The stop button sits on the mower's floating shell, its switch on the chassis below. The part between them must work the switch wherever the shell has drifted, up to 8 mm in any level direction. It also stops the button's upward travel.

Datum: the underside of the shell's tray, centred over the switch; z up, mm.

- Button: two stems, 6.3 thick, at x ±21, ending at z 9.7, each with a hole for a 2.9 mm screw from below. They move down 3.8, on a lever pivoted 101 to the rear. Springs lift them with 3 N.
- Tray: a hollow, 59 in x by 45 in y, surrounds the stems. Outside it the underside is flat.
- Switch: plunger 6 thick, top at z -3.3. It opens after 1.5 and has 4 of travel.

It is a safety part, outdoors but under cover. 20,000 a year.

A flat sole solves the drift. It is 28 mm wide, so with the shell 8 mm off there are still 6 mm beyond the middle of the plunger, whose radius is 3 mm.

In the other direction the tray sets the length. At 68 mm the ends reach 4.5 mm past the hollow on each side and bear on the flat underside. That is the button's upper stop, and needs no extra part.

The sole is 2.5 mm thick, which leaves 0.8 mm over the plunger at rest. Of the 3.8 mm stroke, 3.0 mm reach the switch, or about 2.7 to 3.3 mm as the shell drifts along the lever. That is well over the 1.5 mm it needs to open, and short of its end.

Two bosses rise to the stems. The screw heads sit deep inside them, and their recesses start 17.7 mm from the middle, beyond the plunger's 11 mm of reach. A rib joins the bosses and stiffens the sole where it presses.

Injection-moulded ASA is strong enough for these few newtons.

The part in FreeCAD (millimetres):

```python
"""Button pad. Its sole presses the switch, and its ends bear under the tray as the button's upper stop.

Here z counts from the floor under the mower: the tray's underside, the brief's datum, lies at TRAY_UNDER, 226.3.
"""

import math
import FreeCAD as App
import Part
from FreeCAD import Vector

SIDES = (1, -1)  # left, right
WALL = 3.5
SMALL_CLEAR = 3.3
TRAY_Z = 230
TRAY_UNDER = TRAY_Z - 1.05 * WALL
BUTTON_STEMS = 21
STEM_END = 236
PAD = (68, 28, 2.5)


def slope(degrees):
    return math.tan(math.radians(degrees))


def contour(length, width, z, inset=0.0, radius=0.0):
    """A closed oblong at height z, moved inward by inset, with round corners."""
    r = radius - inset if radius else 0
    x, y = length / 2 - inset - r, width / 2 - inset - r
    corners = []
    for i, (cx, cy) in enumerate([(x, y), (-x, y), (-x, -y), (x, -y)]):
        angles = [math.radians(90 * i + a) for a in (0, 45, 90)]
        corners.append([Vector(cx + r * math.cos(a), cy + r * math.sin(a), z) for a in angles])
    edges = []
    for (start, middle, end), (following, _, _) in zip(corners, corners[1:] + corners[:1]):
        if radius:
            edges.append(Part.Arc(start, middle, end).toShape())
        edges.append(Part.LineSegment(end, following).toShape())
    return Part.Wire(edges)


def prism(length, width, start, end, draft, radius=0.0):
    """An oblong drawn from one height up to another, narrowing by its draft."""
    first = contour(length, width, start, 0, radius)
    last = contour(length, width, end, (end - start) * slope(draft), radius)
    return Part.makeLoft([first, last], True, True)


def peg(d, start, end, at, draft):
    """A round boss or hole along z: d at its start, narrower by its draft toward its end."""
    height = end - start
    return Part.makeCone(d / 2, d / 2 - height * slope(draft), height, Vector(at[0], at[1], start))


(length, width, t), stems = PAD, [(s * BUTTON_STEMS, 0) for s in SIDES]

pad = prism(length, width, TRAY_UNDER - t, TRAY_UNDER, 1, 3)

# stems, and the rib between them
bosses = [peg(10.4, TRAY_UNDER - 1, STEM_END, p, 1) for p in stems]
rib = prism(2 * BUTTON_STEMS, 1.8, TRAY_UNDER - 1, STEM_END - 1, 0.55)
pad = pad.fuse(bosses + [rib]).removeSplitter()

# screw holes, wide from below
bores = [peg(6.6, TRAY_UNDER - t - 1, STEM_END - t, p, 1) for p in stems]
holes = [Part.makeCylinder(SMALL_CLEAR / 2, t + 2, Vector(x, y, STEM_END - t - 1)) for x, y in stems]
pad = pad.cut(bores + holes).removeSplitter()

result = pad
Part.show(result)
```
